- Closes the magnetic circuit behind the magnets of a small outer-rotor motor and holds them against spin, up to 2,160 rpm.
- Measured in mm rearward from the magnets' front ends.
- Magnets: 28 arcs, 4.6 wide, 10.5 long, outer faces on Ø51.56, poles alternating. Field at their faces: about 1 T.
- Hub: an aluminium rim of Ø51.56 from 9.3 to 11.6, then a lip of Ø53.6. From 9.3 to 10.5 the rim has 28 pockets, which take the magnets' rear ends.
- Housing: a fixed bore of Ø55.4 round the rotor. In one corner the motor's plug and socket reach in to 27.6 from the axis. Motor leads cross in front, as near as -0.45.
- Air may be damp in storage.
- Yearly need: 1,500.

The yoke must carry flux, so it is steel with little carbon: S235, turned from tube with outside and bore in one chucking, which keeps the wall even and the rotor in balance.

Half of each magnet's flux turns sideways through the wall. With 1.2 mm of wall that makes 4.6 x 1/2/1.2 = 1.9 T, which all but saturates mild steel. The outside is then Ø54 and clears the housing by 0.7 mm, and the plug and socket by 0.6. A thicker wall would eat that gap.

The bore is Ø51.6 from end to end, 0.04 over magnets and hub, which suits adhesive. One plain bore serves both, with a 0.3 chamfer at each end to lead them in. The length is 11.6: from the magnets' front ends, short of the leads, to the hub's lip. Nickel plating keeps rust away.

The part in build123d (millimetres):

```python
"""Rotor yoke."""

from build123d import *

LEAD_IN = 0.3
OUTPUT_FACE, INPUT_FACE = 9, 4
WASHER_T = 0.2
END_PLAY = 0.05  # at each side of a planet
RUNNING_GAP = 0.3
MAIN_W = 6
MAIN_Z = 2.5
SNAP_GROOVE_W = 0.9
SNAP_LAND = 0.6
MAIN_END_Z = MAIN_Z + MAIN_W
CARRIER_Z = MAIN_END_Z + SNAP_GROOVE_W + SNAP_LAND
OUTPUT_PLANET_Z = CARRIER_Z + WASHER_T + END_PLAY
BACK_PLATE_Z = OUTPUT_PLANET_Z + OUTPUT_FACE + END_PLAY + WASHER_T
PLATE_T = 2.5
FIRST_CARRIER_Z = BACK_PLATE_Z + PLATE_T + RUNNING_GAP
PIN_COLLAR_T = 0.5
INPUT_PLANET_Z = FIRST_CARRIER_Z + PLATE_T + PIN_COLLAR_T
RING_END_Z = INPUT_PLANET_Z + INPUT_FACE + 0.2
PARTITION_Z = RING_END_Z + 0.2
FLOOR_Z = PARTITION_Z + 1.5
STATOR_D = 48
STACK = 9
END_TURN = 1.6
STATOR_Z = FLOOR_Z + 0.5 + END_TURN
AIR_GAP = 0.4
MAGNET_T = 1.4
YOKE_D = 54
YOKE_BORE = STATOR_D + 2 * (AIR_GAP + MAGNET_T)
HUB_WEB_Z = STATOR_Z + STACK + END_TURN + 0.4
HUB_END_Z = HUB_WEB_Z + 1.2
HUB_LIP_T = 0.6


def half_section(points):
    """(diameter, z) corners as a face to revolve."""
    with BuildSketch(Plane.XZ) as section:
        Polygon(*[(d / 2, z) for d, z in points], align=None)
    return section.sketch


def sleeve(bore, outside, length, inner_chamfer=0.0, outer_chamfer=0.0):
    """Half section of a plain ring."""
    a, b = inner_chamfer, outer_chamfer
    points = [(bore, a), (bore + 2 * a, 0), (outside - 2 * b, 0), (outside, b), (outside, length - b), (outside - 2 * b, length), (bore + 2 * a, length), (bore, length - a)]
    return half_section(list(dict.fromkeys(points)))


YOKE_LENGTH = HUB_END_Z - HUB_LIP_T - STATOR_Z

with BuildPart() as yoke:
    revolve(sleeve(YOKE_BORE, YOKE_D, YOKE_LENGTH, LEAD_IN), Axis.Z)

result = yoke.part
```
